Two batteries stand side by side on the floor of a mower's electrics box. This part keeps their feet in place on steep banks; a bar over their tops, drawn down by two bolts, holds them from above.

Datum: midway between the bolts.

- Bolts: M6, 385 mm apart, rising through the floor.
- The pair measures 369 × 77 mm, centred between the bolts, with its rear face 47.9 mm behind their line. The box's front wall, with a foam cushion, holds the front. The 369 mm includes a 10 mm foam pad, squeezed to 7 mm between the two 181 mm cases, which takes up their tolerance in length.
- Behind the batteries 31 mm is free.
- Both weigh 12 kg together. On a 45° bank, with jolts, they push with 166 N rearward or to either end.
- They must lift out over it without removing it.
- Damp, with vibration. 500 a year.

The bar above stops the batteries from tipping, so their feet need only a low step. A flat, U-shaped frame gives one on three sides at once. Cut from 4.76 mm S235 and welded to the floor, it is high enough to catch the cases' lower edges, and the batteries clear it after a lift of 5 mm.

The opening is 369.4 mm long, 0.2 mm clear at each end, and its back lies 0.2 mm behind the cases. The front stays open, since the wall holds that side.

The back strip is 10 mm wide, well inside the free 31. The legs are 16.8 mm wide, because the bolts pass through them in 6.6 mm holes; so the stop also shows where it belongs on the floor when it is welded. Separate angles would need placing one by one, and the laser sets all three edges in one cut.

CAD program (CadQuery, mm):

```python
"""Battery stop. Welded to the box's floor; it holds the batteries from behind and at both ends.

The origin is on the bolts' line, in the underside; the point midway between the bolts is at x = 80.5. The rear is +y.
"""

import cadquery as cq

BOX_T = 1.9
PLATE_T = 4.76
CLEAR = {3: 3.4, 4: 4.5, 5: 5.5, 6: 6.6, 8: 9, 10: 11}  # clearance holes
BOX_Y = (351, 470)
WALL_Y = BOX_Y[0] + BOX_T
BATTERY = (181, 77, 167)
BATTERY_X = (-13.5, 174.5)
BATTERY_BOLT_X = (-112, 273)
BATTERY_Y = WALL_Y + 2 + BATTERY[1] / 2
BATTERY_BOLT_Y = 384

rear = BATTERY_Y + BATTERY[1] / 2 + 0.2 - BATTERY_BOLT_Y
stop = (
    cq.Workplane("XY")
    .moveTo(sum(BATTERY_BOLT_X) / 2, rear / 2)
    .rect(BATTERY_BOLT_X[1] - BATTERY_BOLT_X[0] + 18, rear + 20)
    .extrude(PLATE_T)
    .edges("|Z")
    .fillet(3)
    .faces(">Z")
    .workplane(origin=(0, 0, 0))
    .moveTo(sum(BATTERY_X) / 2, rear - BATTERY[1] / 2)
    .rect(BATTERY_X[1] - BATTERY_X[0] + BATTERY[0] + 0.4, BATTERY[1])
    .cutThruAll()
    .pushPoints([(x, 0) for x in BATTERY_BOLT_X])
    .hole(CLEAR[6])
)

result = stop
```
